Two of these pieces surround a KF40 vacuum flange from opposite sides and pull it against a flat steel chamber wall; 4,000 are needed a year. Taking the wall and the port's axis as datums, the flange's rim is 55 mm across, its lightly broken back edge lies 6.9 mm off the wall, and from there the back rises at 15° to a 44.5 mm tube. Each piece is held by three M5 × 16 screws on a 31 mm radius, at −60°, 0° and 60° from its middle, over washers 11 mm wide and 0.8 mm thick; they must enter the wall by at least 5 mm and pull 2,000 N each, all of which has to reach the flange. It may weigh 30 g, must stay within 42.5 mm of the axis, is baked at 150 °C, and works in a cleanroom where coatings that can flake are barred.

All 6,000 N must go into the flange, so the piece may not touch the wall. A recess 6.6 mm deep with a 15° floor meets the rim 0.25 mm before that. The seat is 55.4 mm across, and the 47 mm bore clears the tube while covering 4 mm of the flange's back.

The screw limits thickness: 9.5 mm lets it enter the wall by 5.45 mm. That leaves a lip 2.9 mm thick at its root, where mean bending is 6,000 × 2.1 × 6 / (85 × 2.9²) = 106 MPa. Bare aluminium 6061-T6, with 240 MPa yield cold and about 190 MPa at 150 °C, carries this at 25 g; steel would weigh over 70 g. Load gathers near the middle hole and brings up to 245 MPa to the root's fillet, so the 0.4 mm root radius matters and the screws' pull has no margin. In the bake the fillet will yield locally there, so the screws' tightness must be checked after the first one.

Whole rings are turned from tube, drilled 5.3 mm and slotted into pairs, 2 mm apart. Only 0.65 mm stands between hole and seat, so edge breaks there are 0.1 mm. The 74.6 mm outside diameter fully supports the washers.

The model, in build123d:

```python
"""Half ring. Back on z = 0, wall face up, the flange's axis along z."""

from math import radians, tan
from build123d import *

OUTSIDE_D = 74.6
THICK = 9.5
SEAT_D = 55.4  # takes the 55 rim of a KF40 flange, ISO 2861
SEAT_DEPTH = 6.6  # less than rim 3 + centring web 3.9, so the lip bears before the wall face
CONE_ANGLE = 15  # back of a KF flange, ISO 2861
BORE_D = 47  # clears the 44.5 tube of a KF40 flange
ROOT_R = 0.4  # eases the lip's root; the flange's broken edge clears it
EDGE_BREAK = 0.2  # outer rim; also on the rims and holes of the plain, flat back
DEBURR = 0.1  # seat and holes in the wall face, so that a flat land stays between them
SPLIT_GAP = 2  # between the halves when fitted
BOLT_CIRCLE = 62  # KF40 port in a flat wall: six M5 holes, tapped 10 deep
BOLTS = 6
HOLE_D = 5.3  # clears M5, ISO 273 fine
LIP_ROOT = THICK - SEAT_DEPTH
LIP_TIP = LIP_ROOT - (SEAT_D - BORE_D) / 2 * tan(radians(CONE_ANGLE))

with BuildPart() as half:
    with BuildSketch(Plane.XZ) as section:
        Polygon((BORE_D / 2, 0), (OUTSIDE_D / 2, 0), (OUTSIDE_D / 2, THICK), (SEAT_D / 2, THICK),
                (SEAT_D / 2, LIP_ROOT), (BORE_D / 2, LIP_TIP), align=None)
        fillet(section.vertices().sort_by_distance((SEAT_D / 2, LIP_ROOT))[0], ROOT_R)
        back, *_, wall_face = section.vertices().group_by(Axis.Y)
        seat_mouth, outer_rim = wall_face.sort_by(Axis.X)
        chamfer([*back, outer_rim], EDGE_BREAK)
        chamfer(section.vertices().sort_by_distance(seat_mouth)[0], DEBURR)
    revolve(axis=Axis.Z)
    with Locations((0, 0, THICK)), PolarLocations(BOLT_CIRCLE / 2, BOLTS):
        CounterSinkHole(HOLE_D / 2, HOLE_D / 2 + DEBURR, counter_sink_angle=90)
    with Locations(Rot(X=180)), PolarLocations(BOLT_CIRCLE / 2, BOLTS):
        CounterSinkHole(HOLE_D / 2, HOLE_D / 2 + EDGE_BREAK, counter_sink_angle=90)
    split(bisect_by=Plane.YZ.offset(SPLIT_GAP / 2))

result = half.part
```
